In a robot's turning drive, a motor pinion must drive the hollow input sleeve of a reducer, with cables passing up the middle. Heights count from the sleeve's end face. The sleeve is 180 mm outside and 116 inside, with six M8 threads on 160 mm, 20 deep. The pinion has 24 teeth of module 2.5, from 2 to 31 mm up, on an axis 176.25 mm away; it brings 71 N m at peak and up to 4,000 rpm. A fixed cable tube of 110 mm passes through, and a ball bearing 130 x 165 x 18 steadies the top from 41 mm up. The room is greased, the shop cannot grind teeth, and 1,500 a year are wanted.

The centre distance leaves 117 teeth: 2 × 176.25 / 2.5 − 24. At the pinion's 30 mm pitch radius, 71 N m makes a tooth force of 2.4 kN, modest for a face 25 mm wide. The pitch line runs at 12.6 m/s, though, so I want hard flanks: 16MnCr5, turned from a ring, hobbed and case hardened. The flanks stay as hobbed, and some noise comes with that.

The rim lies from 4 to 29 mm up, so the pinion overlaps it by 2 mm at each side. Below, a 3 mm lip of 180.1 mm bore fits over the sleeve and centres the gear. Six M8 screws clamp it by friction, with their heads on the rim beside the hub.

Above the rim the hub narrows to a ground seat for the bearing's inner ring, a light press fit. The bore is 116 mm throughout, which leaves 3 mm all round the standing cable tube.

CAD program (CadQuery, mm):

```python
"""Centre gear. The end face of the reducer's sleeve lies at z = 348."""

import math
import cadquery as cq

SNUG = 0.012  # mean interference of a bearing ring
CLEAR = {3: 3.4, 4: 4.5, 5: 5.5, 6: 6.6, 8: 9, 10: 11, 12: 13.5, 16: 17.5, 20: 22}  # ISO 273 medium


def polar(radius, angle):
    return radius * math.cos(math.radians(angle)), radius * math.sin(math.radians(angle))


def flank(module, teeth, backlash):
    """Radius and half the tooth's angle, from root to tip of a 20 degree involute."""
    pitch = module * teeth / 2
    base, involute = pitch * math.cos(math.radians(20)), lambda a: math.tan(a) - a
    half = (math.pi * module / 2 - backlash) / (2 * pitch) + involute(math.radians(20))
    return [(r, half - involute(math.acos(min(1, base / r)))) for r in (pitch + module * f for f in (-1.25, 0, 1))]


BACKLASH = 0.12


def toothed(module, teeth, backlash=BACKLASH):
    """A spur gear's outline, with a tooth on +x."""
    side, edges = [(r, math.degrees(a)) for r, a in flank(module, teeth, backlash)], []
    for k in range(teeth):
        rising = [cq.Vector(*polar(r, 360 * k / teeth - a)) for r, a in side]
        falling = [cq.Vector(*polar(r, 360 * k / teeth + a)) for r, a in side[::-1]]
        following = cq.Vector(*polar(side[0][0], 360 * (k + 1) / teeth - side[0][1]))
        edges += [cq.Edge.makeThreePointArc(*rising), cq.Edge.makeLine(rising[-1], falling[0]),
                  cq.Edge.makeThreePointArc(*falling), cq.Edge.makeLine(falling[-1], following)]
    return cq.Wire.assembleEdges(edges)


NIP = SNUG / 2
GEAR_MODULE = 2.5
CENTRE_TEETH = 117
CENTRE_FOOT = 348
CENTRE_RIM = (352, 377)
CENTRE_BEARING = 389
CENTRE_REGISTER = 180 + 0.1
CENTRE_HUB = [
    (58, CENTRE_FOOT),
    (CENTRE_REGISTER / 2, CENTRE_FOOT),
    (CENTRE_REGISTER / 2, CENTRE_FOOT - 2.5),
    (CENTRE_REGISTER / 2 + 0.5, CENTRE_FOOT - 3),
    (99, CENTRE_FOOT - 3),
    (100, CENTRE_FOOT - 2),
    (100, CENTRE_RIM[0]),
    (69.5, CENTRE_RIM[0]),
    (69.5, CENTRE_BEARING),
    (65 + NIP, CENTRE_BEARING),
    (65 + NIP, CENTRE_BEARING + 17),
    (64 + NIP, CENTRE_BEARING + 18),
    (59, CENTRE_BEARING + 18),
    (58, CENTRE_BEARING + 17),
]

hub = cq.Workplane("XZ").polyline(CENTRE_HUB).close().revolve(360, (0, 0, 0), (0, 1, 0))

# toothed rim around the hub
rim = (
    cq.Workplane("XY")
    .circle(69.5)
    .newObject([toothed(GEAR_MODULE, CENTRE_TEETH)])
    .toPending()
    .extrude(CENTRE_RIM[1] - CENTRE_RIM[0])
    .translate((0, 0, CENTRE_RIM[0]))
)

# clearance holes for the M8 screws
screws = (
    cq.Workplane("XY", origin=(0, 0, CENTRE_FOOT))
    .polarArray(160 / 2, 0, 360, 6)
    .circle(CLEAR[8] / 2)
    .extrude(CENTRE_RIM[1] - CENTRE_FOOT)
)

result = hub.union(rim).cut(screws)
```
